- Sets six spring contacts square on a battery's circuit board and keeps the tool's blades from pushing them over. 200,000 a year.
- Datum (mm): board top z 0; y from centreline; x towards the incoming blades.
- Contacts: U-shaped, 4.0 wide, 0.4 strip, at y ±3.2, ±15.9 and ±22.2. Backs at x 2.8, feet at z 1.4, fixed part to x 7.6. Leaves flex above z 7.3, reach x 18 and end at z 13.8. Two legs each at x 5.8, 3.6 apart, go through the board.
- Two key fins of the tool pass at y ±9.5, where cooling air also flows.
- Board: 1.6 thick; 2.1 mm holes at x 3.2 and 2.2 screws at x 9.65, all at y ±9.5. Small parts stand on it beyond x 12. A sensor's two leads come up at x 10.2, y -3.2.
- Deck above at z 15.
- Contacts warm up at 10 A; V-0 flame rating.

PA6-GF30 V-0 keeps its stiffness beside warm contacts and during soldering. A straight-pull mould suits it, since every socket opens upwards with draft.

Each socket has a back wall, 1.5 thick at the floor and 1.3 at the top, that rises the contact's full height and takes the blade's push. Sideways there is only 0.03 of play a side at the floor. Socket walls end at z 6.3, 1 mm under the flexing leaves, so they cannot rub.

Nine dividers, 1.4 thick at the foot and 1.1 at the top, flank the eight positions and rise to z 14.3, just short of the deck. They keep neighbouring contacts apart. Beyond x 12 their undersides climb to clear the board's parts.

The two key positions have no socket, so fins and air pass. The screws go through the floor there. The floor, 1.4 thick, holds the contacts off the board's copper. Two pegs 1.4 long locate the block without coming through the board, and a notch clears the sensor's leads.

CAD program (CadQuery, mm):

```python
"""Contact block. Each contact stands in a socket that sets it square and takes the blade's push. Air passes where the keys run.

Z counts from the battery's underside: the board's top, z 0 in the brief, is at 26 here. X and y are as in the brief.
"""

import math

import cadquery as cq

PITCH = 19.3
CELL_X = [PITCH * k for k in range(-2, 3)]
DECK = 43
SLOT_PITCH = 6.35
SLOT_Y = [SLOT_PITCH * (k - 3.5) for k in range(8)]
CORE_SCREW_D = 2.2
BOARD_Z = 24.4
BOARD_T = 1.6
BOARD_TOP = BOARD_Z + BOARD_T
KEY_Y = SLOT_Y[5]
BLOCK_SCREWS = [(PITCH / 2, -KEY_Y), (PITCH / 2, KEY_Y)]
PEGS = [(3.2, -KEY_Y), (3.2, KEY_Y)]
PEG_D = 2
SENSOR_SET = PITCH / 2 - 0.5
SENSORS = [(CELL_X[3] - SENSOR_SET, SLOT_Y[3]), (CELL_X[2] - SENSOR_SET, 15)]
LEAF_T = 0.4
LEG_X = 2.8
JAW = [(0, 1.8), (5.8, 1.8), (12.8, 0.25), (14.8, 1.5)]  # centre line of a leaf: heel, knee, throat, mouth
FLANGE, CONTACT_X, CONTACT_Z = 4.6, 3, BOARD_TOP + 1.4
BLOCK_BACK, BLOCK_FOOT, BLOCK_FRONT, SOCKET_TOP, BLOCK_TOP = 1.2, 12, 18, 32.3, 40.3
CONTACT_Y = [SLOT_Y[k] for k in (0, 1, 3, 4, 6, 7)]  # plus, plus, temperature, code, minus, minus; two slots are keys


def upright(x0, x1, y0, y1, start, end, draft=0):
    """A rectangular prism from start to end along Z, narrowing by the draft."""
    return (
        cq.Workplane("XY", origin=((x0 + x1) / 2, (y0 + y1) / 2, start))
        .rect(x1 - x0, y1 - y0)
        .extrude(end - start, taper=draft)
    )


def flared(x0, x1, y0, y1, start, end, draft):
    """A rectangular prism from start to end along Z, widening by the draft with sharp corners."""
    widening = 2 * (end - start) * math.tan(math.radians(draft))
    return (
        cq.Workplane("XY", origin=((x0 + x1) / 2, (y0 + y1) / 2, start))
        .rect(x1 - x0, y1 - y0)
        .workplane(offset=end - start)
        .rect(x1 - x0 + widening, y1 - y0 + widening)
        .loft(ruled=True)
    )


def under_block():
    """The board, and the room for its parts under the dividers."""
    return (
        cq.Workplane("XZ")
        .polyline([(-20, 0), (-20, BOARD_TOP), (BLOCK_FOOT, BOARD_TOP), (BLOCK_FOOT + 0.5, BOARD_TOP + 2), (BLOCK_FRONT, BOARD_TOP + 5), (40, BOARD_TOP + 5), (40, 0)])
        .close()
        .extrude(70, both=True)
    )


back, front, half, bay = CONTACT_X - LEAF_T / 2, CONTACT_X + FLANGE, JAW[0][1] + LEAF_T / 2, SLOT_PITCH / 2 + 0.3

divider = (
    upright(BLOCK_BACK, BLOCK_FRONT, -0.7, 0.7, BOARD_TOP, BLOCK_TOP, 0.6)
    .faces(">Z")
    .edges(">X")
    .chamfer(1)
)
block = upright(BLOCK_BACK, BLOCK_FOOT, -4 * SLOT_PITCH, 4 * SLOT_PITCH, BOARD_TOP, CONTACT_Z, 0.6)
for k in range(len(SLOT_Y) + 1):
    block = block.union(divider.translate((0, SLOT_PITCH * (k - 4), 0)))

for y in CONTACT_Y:
    block = (
        block
        .union(upright(BLOCK_BACK, front + 1.3, y - bay, y + bay, BOARD_TOP, SOCKET_TOP, 0.6))
        .union(upright(BLOCK_BACK, back + 0.1, y - bay, y + bay, BOARD_TOP, BLOCK_TOP, 0.6))
        .cut(flared(back - 0.05, front + 0.05, y - half - 0.03, y + half + 0.03, CONTACT_Z, DECK, 0.6))
        .cut(upright(CONTACT_X + LEG_X - 1.2, CONTACT_X + LEG_X + 1.2, y - half - 0.03, y + half + 0.03, BOARD_TOP, CONTACT_Z))
    )

# room for a thermistor's leads
sensor_x, sensor_y = SENSORS[0]
block = block.cut(upright(sensor_x - 1.1, sensor_x + 3, sensor_y - 2.1, sensor_y + 2.1, BOARD_TOP, CONTACT_Z))
block = block.cut(under_block())

block = (
    block
    .copyWorkplane(cq.Workplane("XY", origin=(0, 0, BLOCK_TOP)))
    .pushPoints(BLOCK_SCREWS)
    .hole(CORE_SCREW_D + 0.2)
    .copyWorkplane(cq.Workplane("XY", origin=(0, 0, BOARD_TOP)))
    .pushPoints(PEGS)
    .circle(PEG_D / 2)
    .extrude(0.2 - BOARD_T)
    .faces("<Z")
    .edges()
    .chamfer(0.3)
)

result = block
```
